In a fan's swing drive this upright spindle takes torque from a worm wheel and passes it to a crank gear, and lifting it 5 mm by a knob must stop the swing. Heights are from the worm's axis. The wheel has a 13.3 mm cup with notches, floor at 2 mm and rim at 9.3 mm, its top 2 mm flared to 16.2 mm to lead the balls back in, and below it a bore of 11.65 mm that narrows by 0.55 degrees a side and runs on through the case to -22 mm. Two 4 mm balls and a spring 3.8 mm across and 7.6 mm long, lying at 6.5 mm, catch in the notches and slip at 0.15 N m. The crank gear has 55 teeth, module 0.8, shift -0.3, 26.3 mm away, from -24.5 to -32.5 mm. The lid's underside is at 17 mm, with a 7.5 mm hole, and a sleeve of 16.4 mm bore reaches down from it to 9.7 mm and keeps the lifted balls in; the knob is fixed by a 2.9 mm tapping screw at 32 mm. It runs in grease, 50,000 a year.

The spindle can only go in from above, so its pinion has to pass through its own bearing. Eleven teeth at module 0.8 with a +0.3 shift are 10.9 mm over the tips, and the bore is still 11.2 mm at its narrow end. The shift also reduces the undercut of so small a pinion. At 0.15 N m the teeth carry 0.15 / 0.0044 = 34 N, which suits moulded nylon.

The pinion is 8 mm wide and still overlaps the crank gear by 2.5 mm when lifted, so the teeth never have to find each other again. The barrel's top lies at 12 mm and meets the lid after 5 mm of lift. A 4.2 mm cross hole holds balls and spring. The barrel is flattened to 8 mm there, which leaves 1.8 mm beside the hole. Cores from both ends thin the walls, though not evenly, to 1.4 mm under the teeth and up to 3.8 mm in the journal, and the upper one is the pilot for the knob's screw.

The model, in FreeCAD:

```python
"""Clutch spindle."""

import FreeCAD as App
import Part
from FreeCAD import Vector
from math import acos, atan, atan2, cos, degrees, dist, pi, radians, sin, tan

PILOT = 2.3
ARM_L = 20
MOTOR_REAR = 46
MODULE, BACKLASH, SHIFT, WORM_D = 0.8, 0.15, 0.3, 6.4
WHEEL_TEETH = 40
PINION_TEETH = 11
CRANK_TEETH = 55
GEAR_W = 8
LEAD_ANGLE = degrees(atan(MODULE / WORM_D))
WHEEL_MODULE = MODULE / cos(radians(LEAD_ANGLE))
WHEEL_R = WHEEL_MODULE * WHEEL_TEETH / 2
SPINDLE_X, SPINDLE_Y = WORM_D / 2 + WHEEL_R + 0.1, 23
GEAR_SPAN, GEAR_WAY = MODULE * (PINION_TEETH + CRANK_TEETH) / 2 - 0.1, 155  # the play of the two seats opens the span again
CRANK_X, CRANK_Y = SPINDLE_X + GEAR_SPAN * cos(radians(GEAR_WAY)), SPINDLE_Y + GEAR_SPAN * sin(radians(GEAR_WAY))
CASE_TOP = 17
JOURNAL_D = 11.4
BARREL_D = 13
STEM_D = 7
STEM_TOP = 32
CUP_FLOOR = 2
LIFT = 5
BALL_Z = 6.5
CROSS_HOLE = 4.2
PINION_TOP = -24
THROW = 11.5
LINK_L = 81


def polar(radius, angle):
    return Vector(radius * cos(radians(angle)), radius * sin(radians(angle)), 0)


def peg(d, start, end, draft):
    """A round boss or core along z, d across at start and drafted toward end."""
    height = abs(end - start)
    return Part.makeCone(
        d / 2, d / 2 - height * tan(radians(draft)), height, Vector(0, 0, start), Vector(0, 0, end - start)
    )


def teeth(module, count, shift=0.0):
    """The outline of an involute gear, 20 degrees, with a tooth on +x."""
    pitch = module * count / 2
    base, tip, root = pitch * cos(radians(20)), pitch + module * (1 + shift), pitch - module * (1.25 - shift)
    half = (module * (pi / 2 + 2 * shift * tan(radians(20))) - BACKLASH) / (2 * pitch) + tan(radians(20)) - radians(20)
    low = max(base, root)
    flank = [(r, degrees(half - tan(acos(base / r)) + acos(base / r))) for r in (low, (low + tip) / 2, tip)]
    step, foot = 360 / count, flank[0][1]
    rim = []
    for turn in (k * step for k in range(count)):
        rise = [polar(r, turn - a) for r, a in flank]
        fall = [polar(r, turn + a) for r, a in reversed(flank)]
        rim.append(Part.LineSegment(polar(root, turn - step + foot), polar(root, turn - foot)))
        if root < low:
            rim.append(Part.LineSegment(polar(root, turn - foot), rise[0]))
        rim += [Part.Arc(*rise), Part.LineSegment(rise[2], fall[0]), Part.Arc(*fall)]
        if root < low:
            rim.append(Part.LineSegment(fall[2], polar(root, turn + foot)))
    return Part.Wire([curve.toShape() for curve in rim])


def journal():
    """The spindle's journal; its bores in wheel and case have the same draft."""
    return peg(JOURNAL_D, CUP_FLOOR, PINION_TOP, draft=0.55)


ARM_AT, CRANK_AT = (-ARM_L, 0), (CRANK_X, MOTOR_REAR + CRANK_Y)
REACH, BEARING = dist(ARM_AT, CRANK_AT), degrees(atan2(CRANK_AT[1], CRANK_AT[0] + ARM_L))
CRANK_WAY = BEARING + 180 + degrees(acos((REACH**2 + THROW**2 - LINK_L**2) / (2 * REACH * THROW)))
MESH = GEAR_WAY + 180 / PINION_TEETH + (GEAR_WAY + 180 - CRANK_WAY) * CRANK_TEETH / PINION_TEETH

foot, top = PINION_TOP - GEAR_W, CASE_TOP - LIFT

# the barrel, round with two flats
flat_y = (STEM_D + 1) / 2
top_y = flat_y - (top - CUP_FLOOR) * tan(radians(0.8))
flats = Part.Face(
    Part.makePolygon(
        [
            Vector(-BARREL_D, -flat_y, CUP_FLOOR),
            Vector(-BARREL_D, flat_y, CUP_FLOOR),
            Vector(-BARREL_D, top_y, top),
            Vector(-BARREL_D, -top_y, top),
            Vector(-BARREL_D, -flat_y, CUP_FLOOR),
        ]
    )
).extrude(Vector(2 * BARREL_D, 0, 0))
barrel = peg(BARREL_D, CUP_FLOOR, top, draft=0.8)
barrel.rotate(Vector(0, 0, 0), Vector(0, 0, 1), 90)  # the cone's seam falls to a flat
barrel = barrel.common(flats)

# the pinion, drafted toward its foot
outline = teeth(MODULE, PINION_TEETH, SHIFT)
end = outline.makeOffset2D(-GEAR_W * tan(radians(0.6)), join=2).Wires[0]
end.translate(Vector(0, 0, -GEAR_W))
pinion = Part.makeLoft([outline, end], True)
pinion.Placement = App.Placement(Vector(0, 0, PINION_TOP), App.Rotation(Vector(0, 0, 1), MESH))

# pushed down, its balls drive the pinion; pulled up, the head stands still
spindle = barrel.fuse(journal()).fuse(peg(STEM_D, top, STEM_TOP, draft=0.6)).fuse(pinion)
spindle = spindle.cut(peg(4.4, foot, CUP_FLOOR - 1, draft=0.6))
spindle = spindle.cut(peg(PILOT + 0.1, STEM_TOP, top + 1, draft=0.5))
spindle = spindle.cut(
    Part.makeCylinder(CROSS_HOLE / 2, 2 * BARREL_D, Vector(-BARREL_D, 0, BALL_Z), Vector(1, 0, 0))
)

result = spindle
Part.show(result)
```
